- This pin turns a gripper's driven finger. A worm wheel sits on its upper end and must slip at 3.5 N m, so a trapped hand can be freed.
- Heights from the hand's mid-plane.
- Two plates, from 11 to 14 mm above and below, carry plastic bushes with an 8.05 mm bore.
- Finger between them: 8 mm bore with a keyway for a key 2 × 2 × 16, centred at 0. A set screw in the finger holds the pin endways.
- Wheel: bronze, bore 15, from 20.35 to 26.35, free to turn.
- The wheel is clamped from below by a 23 mm disc, 2 thick, with a 10 mm hole and flats 8.36 apart; a disc spring 20 × 10.2, 1.29 high, 1,200 N; and a nut M10 × 0.75, 2.5 thick.
- Around the pin, the hand's cover begins 30 mm up.
- Food is close by; it is wiped, not washed.
- One per hand, 20 a year.

The pin needs a counter-face for the clutch above the wheel. I turn it in one piece with a head 23 mm across and 2 mm thick, whose underside at 26.35 is that face. The wheel, disc, spring and nut all go on from below, so each diameter steps down in that direction: 14.97 mm for the wheel, 9.98 mm for disc and nut, 7.98 mm for bushes and finger.

The wheel's seat stops 0.3 mm inside the wheel, so the disc clamps the wheel and not the step. Two flats, 8.2 mm apart, drive the disc. The nut ends about 0.5 mm above the last step.

Stainless 304 needs no coating near food. The key seat is 1.2 mm deep. Counting only the 6.8 mm of shaft left there, 3.5 N m gives about 57 MPa in torsion, well within the steel.

The pin ends flush with the lower plate, at −14. The key goes in after the pin has passed the upper bush, since it would not fit through.

The part in FreeCAD (millimetres):

```python
"""Drive pivot."""

import FreeCAD as App
import Part
from FreeCAD import Vector

UP = Vector(0, 0, 1)
FORTH = Vector(1, 0, 0)
EDGE = 0.3  # chamfer on turned edges
KEY_WIDTH, KEY_LENGTH, KEY_IN_SHAFT = 2, 16, 1.2  # DIN 6885 A, square


def revolved(points):
    """The solid that an outline of (radius, z) sweeps about Z."""
    outline = Part.makePolygon([Vector(r, 0, z) for r, z in points + points[:1]])
    return Part.Face(outline).revolve(Vector(0, 0, 0), UP, 360)


def turned_part(steps):
    """Steps that widen upwards, with a chamfer on each outer corner."""
    points = [(0, steps[0][1])]
    for d, low, high in steps:
        points += [(d / 2 - EDGE, low), (d / 2, low + EDGE), (d / 2, high)]
    d, low, high = steps[-1]
    points[-1:] = [(d / 2, high - EDGE), (d / 2 - EDGE, high), (0, high)]
    return revolved(points)


def block(x, y, z):
    return Part.makeBox(x[1] - x[0], y[1] - y[0], z[1] - z[0], Vector(x[0], y[0], z[0]))


def key_seat(x):
    """The cutter for a key in a shaft, on its +X side, with its floor at x."""
    r, end = KEY_WIDTH / 2, (KEY_LENGTH - KEY_WIDTH) / 2
    outline = Part.Wire([
        Part.LineSegment(Vector(x, r, -end), Vector(x, r, end)).toShape(),
        Part.Arc(Vector(x, r, end), Vector(x, 0, end + r), Vector(x, -r, end)).toShape(),
        Part.LineSegment(Vector(x, -r, end), Vector(x, -r, -end)).toShape(),
        Part.Arc(Vector(x, -r, -end), Vector(x, 0, -end - r), Vector(x, r, -end)).toShape(),
    ])
    return Part.Face(outline).extrude(FORTH * KEY_WIDTH)


def two_flats(across, low, high):
    return [block(sorted((way * across / 2, way * across)), (-across, across), (low, high)) for way in (-1, 1)]


WORM_HEIGHT = 9.3
WORM_WHEEL_LOW, WORM_WHEEL_HIGH = WORM_HEIGHT - 3, WORM_HEIGHT + 3
WHEEL_BORE = 15
CLUTCH_D = 23
CLUTCH_FLATS = 8.2
CLUTCH_NUT_D = 10
CLUTCH_STUB = WORM_WHEEL_LOW + 0.3  # the wheel's seat ends inside the wheel, so that the disc bears on the wheel alone
CLUTCH_SEAT = WHEEL_BORE - 0.03
HAND_PLATE = (11, 14)
FINGER_SHAFT = 8
GRIP_WHEEL_SEAT = HAND_PLATE[1] + 0.05
GRIP_WHEEL_TOP = GRIP_WHEEL_SEAT + WORM_WHEEL_HIGH
PIVOT_HEAD = 2
PIVOT_JOURNAL = (FINGER_SHAFT - 0.02, -HAND_PLATE[1], GRIP_WHEEL_SEAT)
DRIVE_PIVOT = [  # steps (diameter, from, to)
    PIVOT_JOURNAL,
    (CLUTCH_NUT_D - 0.02, GRIP_WHEEL_SEAT, GRIP_WHEEL_SEAT + CLUTCH_STUB),
    (CLUTCH_SEAT, GRIP_WHEEL_SEAT + CLUTCH_STUB, GRIP_WHEEL_TOP),
    (CLUTCH_D, GRIP_WHEEL_TOP, GRIP_WHEEL_TOP + PIVOT_HEAD),
]

pivot = turned_part(DRIVE_PIVOT)
for flat in two_flats(CLUTCH_FLATS, GRIP_WHEEL_SEAT, GRIP_WHEEL_SEAT + CLUTCH_STUB):
    pivot = pivot.cut(flat)
pivot = pivot.cut(key_seat(FINGER_SHAFT / 2 - KEY_IN_SHAFT))

result = pivot
Part.show(result)
```
